- Handle that turns a magnet switch by half a turn, outboard from one end of the magnet bar to the other; 400 a year.
- Datum: switch axis at the bar's top face.
- Shaft: 15.94 mm, up to 44 mm high, with a 6 mm cross hole at 36 mm, which runs across the bar when parked. A bush flange at 27.6 mm is the face below.
- A ratchet cover, 27 mm high, reaches 30 mm along the bar at the parked end.
- Frame arms stand 166 mm away at both ends. A frame beam lies 58 mm inboard, from 22 mm up.
- The bar tilts 35° toward that beam, about an axis 23 mm below the datum.
- Switching takes 20 N m, with no more than 200 N from the hand.
- It must stand 250 N at its end.
- Gloved fingers need to get under it.

At 200 N the hand must sit at least 100 mm out. A lever of 150 mm lets it grip around 120 mm, where 20 N m takes 167 N, and still clears the frame arms by 16 mm.

The hub is deep and the handle thin. The hub holds a blind bore, 16 mm across and 18 mm deep, and a 6 mm cross pin, so nothing shows on top. At 250 N the pin sees 37.5 / 0.016 = 2.3 kN on each shear plane, 83 MPa. Past the hub the underside rises at 45° to leave a 13 mm handle with 36 mm of finger room over the bar.

The handle is 28 mm wide, and the hand bends it across that width: about 18 MPa at the root. With its top 49 mm above the bar, it passes the beam by about 6 mm at full tilt.

I mill it from 6061-T6, underside and bore first and then the top in soft jaws. Edges are rounded by 2 to 3 mm for the hand, and it is anodised.

CAD program (OpenSCAD, mm):

```openscad
// Main lever, parked toward -X.
//
// Its origin lies on the switch axis at the lever's underside, 27.8 mm above the bar's top face.
// CAP_Z, CAP_TOP, LEVER_Z, LEVER_TOP and CROSS_PIN_Z are heights from the bar's underside, 81 mm below its top face.

$fn = 96;

LEAD_IN = 0.5;
FLOAT = 0.2;  // between bush flange and lever
PIN_PRESS = 0.02;
EDGE_R = 3;
SHOE_T = 12;
HOUSING_H = 47;
CAP_T = 22;
CAP_Z = SHOE_T + HOUSING_H;
CAP_TOP = CAP_Z + CAP_T;
COVER_H = 27;
COVER_BUSH = [16, 20, 14, 30, 2];
BUSH_PROUD = 0.6;
LEVER_L = 150;
LEVER_W = 28;
LEVER_CORNER = 4;
LEVER_TOP = 130;
HANDLE_T = 13;
LEVER_Z = CAP_TOP + COVER_H + BUSH_PROUD + FLOAT;
LEVER_H = LEVER_TOP - LEVER_Z;
ROOT_X = -19;
ROOT_BEND_R = 8;
LEVER_UNDER_R = 2;
LEVER_BORE = COVER_BUSH[0];
LEVER_BORE_DEPTH = 18;
CROSS_PIN_D = 6;
CROSS_PIN_Z = 117;

rise = LEVER_H - HANDLE_T;
bend_run = ROOT_BEND_R * tan(22.5);  // from a bend's corner to its tangent points
root_top = rise + 2 * LEVER_UNDER_R;  // the root ends inside the handle
eps = 0.01;

// A disc from z0 to z1 with rounded rims.
module puck(r, z0, z1, low_r, high_r) {
    step = 360 / $fn;
    rotate_extrude()
        polygon(concat(
            [[0, z0]],
            [for (a = [-90:step:0]) [r - low_r + low_r * cos(a), z0 + low_r + low_r * sin(a)]],
            [for (a = [0:step:90]) [r - high_r + high_r * cos(a), z1 - high_r + high_r * sin(a)]],
            [[0, z1]]
        ));
}

// A puck across the lever, its axis at (x, z).
module roller(r, x, z) {
    translate([x, 0, z])
        rotate([90, 0, 0])
            puck(r, -LEVER_W / 2, LEVER_W / 2, LEVER_UNDER_R, LEVER_UNDER_R);
}

// A reamed or bored hole with its lead-in, upward from z = 0.
module seat(d, depth, lead = LEAD_IN) {
    translate([0, 0, -eps]) {
        cylinder(d = d, h = depth + eps);
        cylinder(r1 = d / 2 + lead + eps, r2 = d / 2, h = lead + eps);
    }
}

module handle() {
    hull() {
        puck(LEVER_W / 2, rise, LEVER_H, LEVER_UNDER_R, EDGE_R);
        for (side = [-1, 1])
            translate([LEVER_CORNER - LEVER_L, side * (LEVER_W / 2 - LEVER_CORNER), 0])
                puck(LEVER_CORNER, rise, LEVER_H, LEVER_UNDER_R, EDGE_R);
    }
}

// The round end and the slope that climbs from it to the handle.
module root() {
    slope_r = 2 * LEVER_UNDER_R;
    hull() {
        puck(LEVER_W / 2, 0, root_top + LEVER_UNDER_R, LEVER_UNDER_R, LEVER_UNDER_R);
        roller(ROOT_BEND_R, ROOT_X + bend_run, ROOT_BEND_R);
        roller(slope_r, ROOT_X - root_top + slope_r * sqrt(2), root_top);
    }
}

// The hollow bend between slope and handle, with its rounded edges.
module inner_bend() {
    reach = ROOT_BEND_R + 2 * LEVER_UNDER_R;
    flare_r = ROOT_BEND_R + LEVER_UNDER_R;
    translate([ROOT_X - rise - bend_run, 0, rise - ROOT_BEND_R])
        rotate([90, 0, 0])
            difference() {
                linear_extrude(LEVER_W, center = true)
                    polygon([[0, 0], [reach, reach], [0, reach]]);
                rotate_extrude()
                    difference() {
                        translate([0, -LEVER_W / 2 - eps])
                            square([flare_r, LEVER_W + 2 * eps]);
                        hull()
                            for (side = [-1, 1])
                                translate([flare_r, side * (LEVER_W / 2 - LEVER_UNDER_R)])
                                    circle(LEVER_UNDER_R);
                    }
            }
}

module lever() {
    difference() {
        union() {
            handle();
            root();
            inner_bend();
        }
        seat(LEVER_BORE, LEVER_BORE_DEPTH);
        translate([0, 0, CROSS_PIN_Z - LEVER_Z])
            rotate([90, 0, 0])
                cylinder(d = CROSS_PIN_D - PIN_PRESS, h = LEVER_W + 2, center = true);
    }
}

lever();
```
